- Holds the stack for a folding machine, sloping down to the feed.
- Datum: the nip of the first two fold rollers, x = 0, tray towards negative x; sheets lie at z = 0.
- Frames: inner faces at y = -124 and 124, with M4 tapped holes at x = -190 and -115, z = -24.
- Two side guides clamp to the upper edge, at x = -408. Each clamp takes a downturned edge in a slot 2.5 mm wide and 14.5 mm deep, reaches 8 mm inward, and is slid on from the side.
- Two glued scales, 240 x 20 mm, lie across it.
- A rod crosses at the lower end; its near side is at x = -91.
- Load: a hand's 50 N on the upper edge.
- Indoors, handled daily. 800 a year.

The upper edge overhangs its nearest screws by 218 mm, so the sides are bent down into 35 mm flanges. In 1.5 mm DC01, 50 N on one corner gives 50 x 218 = 10,900 N mm on that side's flange, with a modulus of 268 mm3 at the screw holes: 41 MPa. The upper of its two screws, 75 mm apart, sees 195 N.

The upper edge is bent down as a 14 mm lip, which fits the clamps' slot with 0.5 mm to spare below. The side flanges start 8.5 mm behind the lip's face, so a clamp that reaches 8 mm inward slides on from the side.

The tray is 247.4 mm wide, 0.3 mm clear of each frame, and leaves 241 mm flat between the bends for the scales. It ends at x = -92, 1 mm from the rod. Laser, press brake and powder coat suit 800 a year; the 5 mm holes allow for bending and paint.

The model, in OpenSCAD:

```openscad
// Tray. The guides are clamped to its lip, and go on to it from the side; the flanges start behind their clamps.

$fn = 96;

WIDE_HOLE = 5;
INSIDE = 124;
BETWEEN = INSIDE - 0.3;
SHEET = 1.5; // thickness; also the bends' inside radius
TRAY_FROM = -408;
TRAY_TO = -92;
TRAY_FLANGE = 35;
TRAY_LIP = 14;
TRAY_SCREWS = [[-190, -24], [-115, -24]];
CLAMP_FRONT = 8;

start = TRAY_FROM + CLAMP_FRONT + 0.5;
length = TRAY_TO - start;
lip_width = 2 * (BETWEEN - 3 * SHEET);

eps = 0.01;

// hangs down from y = 0, with both upper corners rounded
module channel_profile(width, height, r) {
    hull() {
        for (side = [-1, 1])
            translate([side * (width / 2 - r), -r]) circle(r);
        translate([-width / 2, -height]) square([width, height - r]);
    }
}

// hangs down from y = 0, with the upper front corner rounded
module lip_profile(depth, height, r) {
    hull() {
        translate([r, -r]) circle(r);
        translate([0, -height]) square([depth, height - r]);
        translate([r, -height]) square([depth - r, height]);
    }
}

// every bend has an inside radius of SHEET
module channel() {
    translate([start, 0, 0])
        rotate([90, 0, 90])
            linear_extrude(length)
                difference() {
                    channel_profile(2 * BETWEEN, TRAY_FLANGE, 2 * SHEET);
                    translate([0, -SHEET])
                        channel_profile(2 * (BETWEEN - SHEET), TRAY_FLANGE - SHEET + eps, SHEET);
                }
}

// reaches into the channel's top by eps
module lip() {
    translate([TRAY_FROM, 0, 0])
        rotate([90, 0, 0])
            linear_extrude(lip_width, center = true)
                difference() {
                    lip_profile(start - TRAY_FROM + eps, TRAY_LIP, 2 * SHEET);
                    translate([SHEET, -SHEET])
                        lip_profile(start - TRAY_FROM, TRAY_LIP - SHEET + eps, SHEET);
                }
}

module flange_corners() {
    rotate([90, 0, 0])
        linear_extrude(2 * INSIDE, center = true)
            polygon([
                [TRAY_FROM, -23],
                [TRAY_FROM, -TRAY_FLANGE - eps],
                [TRAY_FROM + 70, -TRAY_FLANGE - eps],
                [TRAY_FROM + 70, -TRAY_FLANGE]
            ]);
}

module screw_holes() {
    rotate([90, 0, 0])
        for (p = TRAY_SCREWS)
            translate(p) cylinder(h = 2 * INSIDE, d = WIDE_HOLE, center = true);
}

difference() {
    union() {
        channel();
        lip();
    }
    flange_corners();
    screw_holes();
}
```
